The forearm of a welding robot rolls ±155° on a hollow shaft, through which a torch cable with a 35 mm nut and a 9 mm harness must pass side by side. Zero is the front face of the crossed roller bearing, forward positive. The bearing has an 80 mm bore, lies from -22 to 0, and has ten M5 threads on a 97 mm circle in its inner ring. A gear wheel with an 80 mm bore, bolted to the same ring, lies from -42 to -22. Lip seals run on 110 mm from +4 to +12 and on 70 mm from -72 to -62. The housing ends at -80. The forearm's root sits at +16, with a 70 mm pilot bore 4 mm deep, ten screws on the same circle and a 5 mm dowel. Peak torque is 37 N m, and the forearm's tilting moment is about 80 N m. Build 400 a year.

Nut and harness together take 44 mm, so a 60 mm bore leaves them room to twist. It runs straight through, with no edge for the cable to catch on.

The outside steps up from the back: 70 mm for the rear seal, 80 mm through wheel and bearing, then a 110 mm flange. The tube's wall is 5 mm at the least, but for a taper at the back end, which thins it to 3 mm; 3.75 mm stands between the screw holes and the flange's rim. The flange is 16 mm thick and is clamped between forearm and bearing ring by the forearm's ten screws, which pass through it. Tilting moment and torque thus go straight into the ring, and the tube behind carries little. The flange's rim is also the front seal's track.

A 3.5 mm pilot centres the forearm, and a reamed 5 mm hole midway between two screws takes the dowel that sets its angle.

The shaft is turned from toughened 42CrMo4 bar, and bearing seat and seal tracks are ground, because a turned finish would wear the lips. It ends 2 mm inside the housing. That end enters the rear seal against its lip, which needs a start of about 66 mm; a 0.5 mm chamfer would narrow the end only to 69 mm, and could fold or cut the lip. So the end has a smooth taper from 70 down to 66 mm, at 20° to the axis and 5.5 mm long. It stops 0.5 mm short of the seal, which thus sits wholly on the ground track.

The model, in CadQuery:

```python
"""Roll shaft. z points forward, and the bearing's front face, the brief's zero, lies on z = 160."""

import math
import cadquery as cq

LEAD_IN = 0.5
SLIP = 0.03
CLEAR = 5.5
WHEEL_BACK = 118
RING_BACK = 80
ROLL_BEARING, ROLL_BEARING_X, ROLL_FRONT_SEAL, ROLL_BACK_SEAL, ROLL_BORE = (80, 165, 22), 138, (110, 130, 8), (70, 90, 10), 60
FOREARM_ROOT = 176
FOREARM_PCD, FOREARM_BOLTS = 97, 10
FOREARM_DOWEL = (5, 10, 18)  # diameter, depth, angle
REAM_STOCK = 0.2

SEAT = 0.025
ROLL_BEARING_FRONT = ROLL_BEARING_X + ROLL_BEARING[2]
SEAL_TAPER = (66, 5.5)  # diameter of the back end, and length of the taper that spreads the rear seal's lip

back, front = RING_BACK + 2, FOREARM_ROOT + 3.5
bore = ROLL_BORE / 2
rear_seal = ROLL_BACK_SEAL[0] / 2
journal = (ROLL_BEARING[0] - SEAT) / 2
flange = ROLL_FRONT_SEAL[0] / 2
spigot = (ROLL_BORE + 10 - SLIP) / 2

# half the turned piece, with a lead-in on each square outer edge
shaft = (
    cq.Workplane("XZ")
    .polyline([
        (SEAL_TAPER[0] / 2, back),
        (rear_seal, back + SEAL_TAPER[1]),
        (rear_seal, WHEEL_BACK),
        (journal - LEAD_IN, WHEEL_BACK),
        (journal, WHEEL_BACK + LEAD_IN),
        (journal, ROLL_BEARING_FRONT),
        (flange - LEAD_IN, ROLL_BEARING_FRONT),
        (flange, ROLL_BEARING_FRONT + LEAD_IN),
        (flange, FOREARM_ROOT - LEAD_IN),
        (flange - LEAD_IN, FOREARM_ROOT),
        (spigot, FOREARM_ROOT),
        (spigot, front - LEAD_IN),
        (spigot - LEAD_IN, front),
        (bore + LEAD_IN, front),
        (bore, front - LEAD_IN),
        (bore, back + LEAD_IN),
        (bore + LEAD_IN, back),
    ])
    .close()
    .revolve(360, (0, 0, 0), (0, 1, 0))
)

# forearm screws
screws = (
    cq.Workplane("XY", origin=(0, 0, FOREARM_ROOT))
    .polarArray(FOREARM_PCD / 2, 0, 360, FOREARM_BOLTS)
    .circle(CLEAR / 2)
    .extrude(-(FOREARM_ROOT - ROLL_BEARING_FRONT + 1))
)

# reamed dowel hole, with the drill's core and point below it
d, depth, angle = FOREARM_DOWEL
r, core, further = d / 2, (d - REAM_STOCK) / 2, 1
dowel = (
    cq.Workplane("XZ")
    .polyline([
        (0, 0),
        (r, 0),
        (r, -depth),
        (core, -depth),
        (core, -depth - further),
        (0, -depth - further - 0.36 * core),
    ])
    .close()
    .revolve(360, (0, 0, 0), (0, 1, 0))
    .translate((
        FOREARM_PCD / 2 * math.cos(math.radians(angle)),
        FOREARM_PCD / 2 * math.sin(math.radians(angle)),
        FOREARM_ROOT,
    ))
)

result = shaft.cut(screws).cut(dowel)
```
